This part screws a pressure transmitter into its line and holds the sensing cell. Positions run inward from the face on which the instrument's tube seats.

- Fits G1/4 ports (ISO 228) against a bonded seal, by spanner.
- Cell: 19 × 6.5 mm, front rim at 2.5 mm, with a 16 mm foil that nothing may touch. Its 1.8 mm O-ring sits at 5 mm, in a 2.5 mm groove.
- Lock ring behind it: M20.5×0.5, full thread from 11 to 14.5 mm.
- Tube: 26 mm outside, M24×1 inside from 2.2 to 8.5 mm; before that, a 24.4 mm seat for a 22 × 1.5 mm O-ring.
- A 22.4 mm board rests on the end at 19 mm. A sleeve of 22.7 mm bore slips over both.
- Water, mineral oil, nitrogen; 10 MPa, surviving 20; -10 to 65 °C.
- 150 N sideways, 161 mm from the bonded seal.
- 20,000 a year.

At 20 MPa the cell pushes back with π/4 × 19² × 20 = 5.7 kN. I turn the port from 304 stainless steel, which suits all three fluids, and mill its hexagon. At 27 mm across flats, that leaves a face for the 26 mm tube.

The 19 mm pocket ends 0.3 mm short of the outer O-ring's groove. So the pressurised wall lies under the M24×1 thread, where about 1.9 mm remains: 20 × 9.5 / 1.9 = 100 MPa. A taper leads the cell's O-ring in, and 2 mm of full bore behind its groove keeps it from extruding. A 0.5 mm recess clears the foil.

The lock ring's force runs through a skirt 22.6 mm outside and 20.6 mm inside: 5,700 / 68 = 84 MPa.

The stud is weakest at its thread relief, 11 mm with a 3 mm bore. The side load gives 150 × 161 / 130 = 186 MPa there, close to the 205 MPa yield of soft 304, so this needs a test.

The part in FreeCAD (millimetres):

```python
"""Port. z = 0 is the face on which the tube seats; the stud points to +z, so the brief's positions are negative z here."""

import math

import FreeCAD as App
import Part
from FreeCAD import Vector

HEX_AF, HEX_D, HEX_L, HEX_BEVEL = 27, 30, 10, 0.9
SHOULDER_D, SHOULDER_Z = 24, 12
STUD_D = 13.16
TIP_Z = 27
RELIEF_D, RELIEF_Z, STUD_BEVEL = 11, 15.5, 1
INLET_D = 3
SPIGOT_D = 24
SPIGOT_THREAD_L = 8
SKIRT_D, SPIGOT_L = 22.6, 19  # the spigot's plain end holds the lock ring and centres the sleeve
RING_D = 22
RING_SEAT_L = 2.2
CELL_D, CELL_L, CELL_Z = 19, 6.5, -9  # the usual 19 mm cell, in an H8 pocket that ends before the body O-ring's groove
POCKET_Z = CELL_Z + CELL_L
FOIL_D, FOIL_GAP = 16, 0.5
CELL_RING_Z = 4
CELL_GROOVE = 2.5
SEAL_LAND = 2  # full bore behind the cell's groove, which keeps the O-ring from extruding
BORE_Z = CELL_Z + CELL_RING_Z - CELL_GROOVE / 2 - SEAL_LAND
LOCK_D = 20.5
LOCK_RELIEF_D, LOCK_RELIEF_L, LEAD_IN = 20.6, 1, 1.7
LOCK_THREAD_Z = BORE_Z - LEAD_IN - LOCK_RELIEF_L
EDGE = 0.3


def turned(*points):
    """A solid of revolution about z, from (diameter, z) points."""
    profile = [Vector(d / 2, 0, z) for d, z in points]
    face = Part.Face(Part.makePolygon(profile + profile[:1]))
    return face.revolve(Vector(0, 0, 0), Vector(0, 0, 1), 360)


port = turned((0, -SPIGOT_L), (SKIRT_D - EDGE, -SPIGOT_L), (SKIRT_D, 2 * EDGE - SPIGOT_L), (SKIRT_D, -SPIGOT_THREAD_L),
              (SPIGOT_D, (SPIGOT_D - SKIRT_D) / 2 - SPIGOT_THREAD_L), (SPIGOT_D, -RING_SEAT_L),
              (RING_D, -RING_SEAT_L), (RING_D, 0), (HEX_AF - 0.2, 0), (HEX_D, HEX_BEVEL), (HEX_D, HEX_L - HEX_BEVEL),
              (HEX_AF - 0.2, HEX_L), (SHOULDER_D, HEX_L), (SHOULDER_D, SHOULDER_Z), (RELIEF_D, SHOULDER_Z),
              (RELIEF_D, RELIEF_Z), (STUD_D, RELIEF_Z + STUD_BEVEL), (STUD_D, TIP_Z - STUD_BEVEL),
              (STUD_D - 2 * STUD_BEVEL, TIP_Z), (0, TIP_Z))

corner_r = HEX_AF / 2 / math.cos(math.radians(30))
corners = [Vector(corner_r * math.cos(math.radians(a)), corner_r * math.sin(math.radians(a)), 0)
           for a in range(30, 390, 60)]
hexagon = Part.Face(Part.makePolygon(corners + corners[:1])).extrude(Vector(0, 0, HEX_L))
port = port.cut(Part.makeCylinder(HEX_D, HEX_L).cut(hexagon))

# lock ring thread, its relief, the O-ring's lead-in, the cell's pocket and the room before the foil
port = port.cut(turned((0, -SPIGOT_L), (LOCK_D, -SPIGOT_L), (LOCK_D, LOCK_THREAD_Z), (LOCK_RELIEF_D, LOCK_THREAD_Z),
                       (LOCK_RELIEF_D, BORE_Z - LEAD_IN), (CELL_D, BORE_Z), (CELL_D, POCKET_Z), (FOIL_D, POCKET_Z),
                       (FOIL_D, POCKET_Z + FOIL_GAP), (0, POCKET_Z + FOIL_GAP)))
port = port.cut(Part.makeCylinder(INLET_D / 2, SPIGOT_L + TIP_Z, Vector(0, 0, -SPIGOT_L)))

result = port
Part.show(result)
```
